The muscle in a soft robot finger ends in a flat metal plug, but the rubber skin over it has a round end. Fill the space between, so that the fingertip keeps its shape when it presses on goods.

- The plug has a knurled peg, 6.09 mm across and 5 mm long, on the finger's axis.
- The skin is 14.7 mm across inside and ends in a half ball. From the peg's foot to the inside of its tip is 9.6 mm.
- The skin is rolled on afterwards and mustn't be cut or worn through from inside.
- Grip: 10 N on the fingertip, from any side.
- It stays on for the finger's life and needs no service.
- Light, since it sits at the far end of a moving finger. 800 a year.

Acetal is light, smooth against the skin and turns cleanly, and the shape is round throughout. At 800 a year it comes off a bar lathe without a mould.

Outside, it copies the skin's inside: 14.7 mm across, a short cylinder of 2.25 mm and a half ball of 7.35 mm radius, so the skin's round end lies on a smooth face. Grip also presses the skin, only 0.9 mm of rubber, against the rim at the dome's foot, where a square corner could cut it from inside. So this rim is rounded to a 0.3 mm radius, and must be free of burrs.

The bore is 6 mm, so the knurled peg presses in with 0.09 mm of interference and needs no glue. It is 5.8 mm deep. The spare 0.8 mm lets the dome seat on the plug's face before the peg bottoms. A small cone at the mouth starts the peg straight. Above the bore, 3.8 mm of solid acetal remain at the tip, ample for 10 N.

CAD program (OpenSCAD, mm):

```openscad
// Tip dome. Fills the skin's round end

$fn = 96;

FINGER_L = 140;
SKIN_D = 16.5;
SKIN_T = 0.9;
MUSCLE_START = -14.5;
MUSCLE_L = 144;  // from the root plug's head to the tip plug's
PEG_D = 6;
PEG_L = 5;
PEG_ROOM = 0.8;
PEG_CHAMFER = 0.5;
FOOT_ROUND = 0.3;  // spares the skin; no burrs
DOME_D = SKIN_D - 2 * SKIN_T;
DOME_START = MUSCLE_START + MUSCLE_L;
DOME_L = FINGER_L - SKIN_T - DOME_START;

function arc(x, y, r, from, to, steps) =
    [for (i = [0:steps])
        let (a = from + (to - from) * i / steps)
        [x + r * cos(a), y + r * sin(a)]];

module dome() {
    rotate_extrude()
        polygon(concat(
            // peg hole
            [
                [0, PEG_L + PEG_ROOM],
                [PEG_D / 2, PEG_L + PEG_ROOM],
                [PEG_D / 2, PEG_CHAMFER],
                [PEG_D / 2 + PEG_CHAMFER, 0]
            ],
            // foot
            arc(DOME_D / 2 - FOOT_ROUND, FOOT_ROUND, FOOT_ROUND, -90, 0, 12),
            // round end
            arc(0, DOME_L - DOME_D / 2, DOME_D / 2, 0, 90, 32)
        ));
}

dome();
```
